Please design the support that holds a slide carousel's bearing and motor over their belt. Measure from the carousel's axis and the top of the steel floor; x points to the motor.

- Floor: four clearance holes for M4 screws from below, at x ±70, y ±53 mm.
- Bearing housing: 56 mm across, seated 26 mm up, with three M4 threads at radius 23 mm (60, 180, 300 degrees). The spindle's 12 mm end and its circlip pass down through the seat.
- Motor: NEMA 17 on the same level, shaft down, nominally at x 59.5. It must shift to tension an endless belt.
- Large pulley: 67 mm across, between 3.7 and 19.7 mm up.
- Home sensor: M8 barrel, upright at x -90.

Beyond radius 100 mm hangs a tub, at its lowest 30 mm above the floor. A hand leaning on the carousel puts 5.8 N m into the housing. Splashes can get this far. One per instrument, 250 a year.

The belt has to run beneath the bearing, so the part is a bridge: a hat section of 1.9 mm steel DC01, turret punched and folded. It is 80 mm wide inside, which leaves 6.4 mm on each side of the pulley. Its top is 26 mm up, at least 4 mm below the tub.

The two upright walls run the whole 192 mm and stiffen the top between housing and motor. At the feet, 5.8 N m over screws 106 mm apart gives 55 N on a pair. Their M4 threads are extruded collars 3.1 mm long, so the bridge is fixed from below without loose nuts.

The motor's pilot hole and four screw holes are slots with 2 mm of travel either way, which tensions the belt without an idler.

A 24 mm hole under the housing lets spindle and circlip through.

Zinc plating, 8 µm, protects against splashes and is thin enough to leave the seats flat.

The model, in build123d:

```python
"""Drive bridge."""

from build123d import *

UP = Rot(0, 0, 0)
DOWN = Rot(180, 0, 0)
UNDER = (Align.CENTER, Align.CENTER, Align.MAX)


def grid(xs, ys, zs, facing=UP):
    """Places at each x, y and z. A fastener's place is the face that its head bears on."""
    xs, ys, zs = (v if isinstance(v, (list, tuple)) else [v] for v in (xs, ys, zs))
    return [Pos(x, y, z) * facing for x in xs for y in ys for z in zs]


def on(frames, places):
    """The places, repeated in each frame."""
    frames, places = (v if isinstance(v, list) else [v] for v in (frames, places))
    return [frame * place for frame in frames for place in places]


def both(v):
    return -v, v


GT = 1.9  # thickness of the bridge's sheet, and of the steel floor
COLLAR = 1.2  # height of an extruded, tapped collar
SLIDE_C = 59.5
BRIDGE_H = 26
MOTOR_SCREWS = grid(both(15.5), both(15.5), GT)
HOUSING_SCREWS = [Rot(0, 0, a) * Pos(23, 0, 0) * DOWN for a in (60, 180, 300)]
BRIDGE_SCREWS = grid(both(70), both(53), -GT, DOWN)
HOME_R = 90


def prism(axis, points, start, end, radii=()):
    """An outline drawn along x (y, z), y (x, z) or z (x, y); radii: pairs of corner and radius."""
    plane = {"x": Plane.YZ.offset(start), "y": Plane.XZ.offset(-end), "z": Plane.XY.offset(start)}[axis]
    with BuildPart() as body:
        with BuildSketch(plane) as outline:
            Polygon(*points, align=None)
            for corner, radius in radii:
                fillet(outline.vertices().sort_by_distance((*corner, 0))[0], radius)
        extrude(amount=end - start, dir=plane.z_dir)
    return body.part


def fold(axis, points, t, start, end, radius=None):
    """Sheet folded square along one face's line; the metal lies to the left of the line."""
    line, radius = [Vector(p) for p in points], radius or t
    left = [Vector(), *((b - a).normalized().rotate(Axis.Z, 90) * t for a, b in zip(line, line[1:])), Vector()]
    other = [p + a + b for p, a, b in zip(line, left, left[1:])]
    radii = []
    for k in range(1, len(line) - 1):
        outer, inner = (line[k], other[k]) if left[k].cross(left[k + 1]).Z > 0 else (other[k], line[k])
        radii += [((outer.X, outer.Y), radius + t), ((inner.X, inner.Y), radius)]
    add(prism(axis, [(p.X, p.Y) for p in line + other[::-1]], start, end, radii))


def holes(places, d, depth=6):
    with Locations(places):
        Cylinder(d / 2, 2 * depth, mode=Mode.SUBTRACT)


def pad(length, width, radius, z0, z1):
    with BuildPart() as body:
        with BuildSketch(Plane.XY.offset(z0)):
            if 2 * radius < min(length, width):
                RectangleRounded(length, width, radius)
            else:
                SlotOverall(max(length, width), min(length, width), rotation=90 * (width > length))
        extrude(amount=z1 - z0)
    return body.part


def windows(places, length, width, radius, depth=3):
    cutter = pad(length, width, radius, -depth, depth)
    with Locations(places):
        add(cutter, mode=Mode.SUBTRACT)


def collars(places, m, grip, t):
    """Extruded and tapped holes in a sheet that lies grip under the screws' heads."""
    with Locations(on(places, Pos(0, 0, -grip))):
        Cylinder((m + t) / 2, t + COLLAR, align=UNDER)
        Cylinder(m / 2, t + COLLAR, align=UNDER, mode=Mode.SUBTRACT)


def motor_bridge(half, start, end, centre):
    fold("x", [(-half - 20, 0), (-half, 0), (-half, BRIDGE_H - GT), (half, BRIDGE_H - GT), (half, 0), (half + 20, 0)], GT, start, end)
    windows(Pos(centre, 0, BRIDGE_H), 26.5, 22.5, 11.25)  # slotted, to tension the belt
    windows(on(Pos(centre, 0, BRIDGE_H - GT), MOTOR_SCREWS), 7.4, 3.4, 1.7)


with BuildPart() as piece:
    motor_bridge(40, -102, 90, SLIDE_C)
    holes(Pos(0, 0, BRIDGE_H), 24)
    holes(on(Pos(0, 0, BRIDGE_H), HOUSING_SCREWS), 4.5)
    holes(Pos(-HOME_R, 0, BRIDGE_H), 8.4)
    collars(BRIDGE_SCREWS, 4, GT, GT)

result = piece.part
```
